- Lower pivot of an upright lamp drum that turns by half a turn and back.
- Datum: the inner face of the drum's 6 mm aluminium end plate. The plate has an 18 mm hole on the turning axis and three M3 threads on a 25 mm circle round it, and its inner face is free to a diameter of 38 mm.
- Below it, a ball bearing with a 15 mm bore and 5 mm width sits in a fixed deck. Its inner ring begins 12.9 mm from the datum and carries the drum.
- The drum is slid in sideways between its bearings, so this part must go in afterwards, from inside the drum.
- Four lamp leads of 2.5 mm run down through the pivot and twist as it turns.
- Loads: about 25 N of weight; 75 N sideways if someone leans on the drum.
- 900 a year.

Because it goes in from inside, the foot is a stepped pin with its flange on top. The flange is 32 mm across and 3 mm thick, and takes three M3 screws on a 25 mm circle. Below it, an 18 mm neck centres the drum in the plate's hole. At 12.9 mm the neck steps down to 15 mm, and this shoulder puts the drum's weight on the bearing's inner ring. The 15 mm end reaches 19 mm, just through the bearing.

The bore is 10 mm. Four leads in a square fill a circle of about 6 mm, so they can twist freely. Both ends of the bore are chamfered to spare the insulation. The wall in the bearing is still 2.5 mm, and 75 N sideways stresses the pin by less than 3 MPa.

All faces are round about one axis, so it is turned from 6061 bar in two chuckings, then drilled and anodised.

The part in OpenSCAD (millimetres):

```openscad
// Drum foot, drawn upside down: z = 0 is the inner face of the drum's end plate, and z runs down toward the bearing.

$fn = 96;
eps = 0.01;

CLEAR_3 = 3.4;
BAY_Z = 687.5;
BAY_H = 625;
DECK_T = 6;
BAY_DECK_Z = 364;
BAY_DECK_TOP = BAY_DECK_Z + DECK_T;
FLAP_GAP = 3;
FLAP_H = BAY_H - 2 * FLAP_GAP;
DRUM_L = FLAP_H - 2 * DECK_T;
STUB_D = 15;
STUB_NECK = 18;
STUB_FLANGE = 32;
STUB_LIP = 3;
STUB_BOLT_R = 12.5;
FOOT_BORE = 10;
PIVOT_BEARING = [15, 24, 5, 26, 1.1];  // F6802: bore, outside, width, flange, its thickness
FOOT_SHOULDER = BAY_Z - DRUM_L / 2 - BAY_DECK_TOP - PIVOT_BEARING[4];
FOOT_L = 19;

// The outer half section (radius, height) of a stub.
function stub(shoulder, length) =
    let (neck = STUB_NECK / 2 - 0.02)
    [
        [STUB_FLANGE / 2, -STUB_LIP],
        [STUB_FLANGE / 2, 0],
        [neck, 0],
        [neck, shoulder - 0.5],
        [neck - 0.5, shoulder],
        [STUB_D / 2, shoulder],
        [STUB_D / 2, length - 0.5],
        [STUB_D / 2 - 0.5, length]
    ];

DRUM_FOOT = concat(
    [[FOOT_BORE / 2, 1 - STUB_LIP], [FOOT_BORE / 2 + 1, -STUB_LIP]],
    stub(FOOT_SHOULDER, FOOT_L),
    [[FOOT_BORE / 2 + 0.5, FOOT_L], [FOOT_BORE / 2, FOOT_L - 0.5]]
);

module stub_bolts(d) {
    for (k = [0:2])
        rotate([0, 0, 120 * k])
            translate([0, -STUB_BOLT_R, -STUB_LIP - eps])
                cylinder(d = d, h = STUB_LIP + 2 * eps);
}

module drum_foot() {  // hollow for the lamp leads
    difference() {
        rotate_extrude() polygon(DRUM_FOOT);
        stub_bolts(CLEAR_3);
    }
}

drum_foot();
```
